Some grippers need a second conduit beside the tool. This part gives its holder a place on the right flank of the tool plate of a lifting module.

- Tool plate: M4 threads 9 mm deep in its flank, 9.5 mm above the tool face, 14 and 35 mm forward of the module's back plane.
- Conduit holder: one M5 screw, 12 mm long, through a 4 mm floor, at 24.5 mm forward and 11.5 mm above the tool face. Its foot is 32 mm wide and 19 mm high, and the conduit's axis lies 24 mm off the foot.
- Air fittings on the housing come down to 38 mm above the tool face when the lift is up.
- Someone will pull at the conduit; allow 50 N.
- It rides on the lift, so keep it light. 150 a year.

A plain block does it: 13 x 38 x 33 mm, milled from 6061-T6. Its height ends 5 mm under the air fittings, and its face is larger than the holder's foot.

The thickness has to serve screws from the same side. Two M4 heads sink 4.5 mm deep, so the holder's foot can lie over them. Under the heads 8.5 mm remain, and M4 x 16 screws reach 7.5 mm into the tool plate. The holder's M5 thread goes right through and takes 8 mm of its screw.

A pull of 50 N downward acts 24 + 13 = 37 mm from the tool plate: 1.85 N m. The block tips about its lower edge, 9.5 mm under the screws, which gives about 195 N for the two together. That is little for M4, so two screws are enough.

The model, in FreeCAD:

```python
"""Tool block. The second place for a conduit holder, on the tool plate's right."""

import FreeCAD as App
import Part
from FreeCAD import Vector

X = Vector(1, 0, 0)
G18 = 9.728  # pipe thread G1/8, ISO 228
THREAD = {3: (0.5, 2.5, 3.4, 6), 4: (0.7, 3.3, 4.5, 7.5), 5: (0.8, 4.2, 5.5, 9.5), 6: (1, 5, 6.6, 11), 8: (1.25, 6.8, 9, 15), G18: (0.907, 8.8), 10: (1, 9), 12: (1, 11), 16: (1, 15)}
SINK = {3: 4.5, 4: 4.5, 5: 5.5}  # usual depth of a counterbore
SIDE_T = 13
SIDE_Y = (-44, -6)
SIDE_HOLES = [(-14, 9.5), (-35, 9.5), (-14, 34)]
TOOL_BLOCK_H = 33
HOLDER_Y = -24.5
HOLDER_Z = 11.5


def hole(shape, points, normal, d, depth):
    return shape.cut([Part.makeCylinder(d / 2, depth, Vector(*p), normal * -1) for p in points])


def counterbored(shape, points, normal, size, depth, sink=None):
    shape = hole(shape, points, normal, THREAD[size][2], depth)
    return hole(shape, points, normal, THREAD[size][3], sink or SINK[size])


def side_blank(way, height):
    corner = Vector(min(0, way * SIDE_T), SIDE_Y[0], 0)
    return Part.makeBox(SIDE_T, SIDE_Y[1] - SIDE_Y[0], height, corner)


part = side_blank(1, TOOL_BLOCK_H)
part = counterbored(part, [(SIDE_T, y, z) for y, z in SIDE_HOLES[:2]], X, 4, SIDE_T)
part = hole(part, [(SIDE_T, HOLDER_Y, HOLDER_Z)], X, 5, SIDE_T)

result = part
Part.show(result)
```
